- A fixed axle between the two side plates of a breaker mechanism. One carries the cradle, another the latch; 200,000 a year.
- Datum: the middle of its length.
- Side plates: 1.5 mm steel, inner faces 12 mm either side, with 3 mm holes. The axle also has to hold them at that spacing for good.
- In the middle a hardened lever, 2 mm thick with a 4.1 mm bore, swings up to 25°, greased. A loose sleeve of 4.2 mm bore and 10.8 mm length fills each side.
- Case walls stand 14.1 mm either side of the middle.
- Worst load: about 260 N at the middle, if the cradle jams while someone leans on the handle with 120 N.

This axle is also the spacer and the fastening of the frame. A 4 mm body, 24 mm long, ends in shoulders that the side plates seat on. The 3 mm tails go through the plates and are riveted over.

Bending sets the diameter. Taken as simply supported, 260 x 24/4 = 1560 N·mm, which gives 248 MPa in a 4 mm pin. A 3 mm pin would see about 590 MPa, too much for a steel soft enough to rivet.

C10C suits both steps: it forms cold without waste, and its tails spread without cracking. At 200,000 a year cold heading is cheaper than turning the shoulders.

The riveted heads are 4 mm across and only 0.5 mm high. They end 14.0 mm from the middle, 0.1 mm short of the case wall, so a head 0.2 mm taller would foul it. The body has 0.1 mm of play in the lever's bore.

The part in build123d (millimetres):

```python
"""Frame pin."""

from build123d import *

FRAME_HALF = 12
FRAME_T = 1.5
PIN_D = 4
TAIL_D = 3
HEAD_OVER = 1
HEAD_H = 0.5
UP = (Align.CENTER, Align.CENTER, Align.MIN)


def turned(*steps):
    """A round piece from (diameter, from, to) steps along z."""
    with BuildPart() as p:
        for d, z0, z1 in steps:
            with Locations((0, 0, z0)):
                Cylinder(d / 2, z1 - z0, align=UP)
    return p.part


half = FRAME_HALF
t = FRAME_T
d = PIN_D
tail = TAIL_D

out, head = half + t, tail + HEAD_OVER

result = turned((d, -half, half), (tail, -out, out), (head, out, out + HEAD_H), (head, -out - HEAD_H, -out))
```
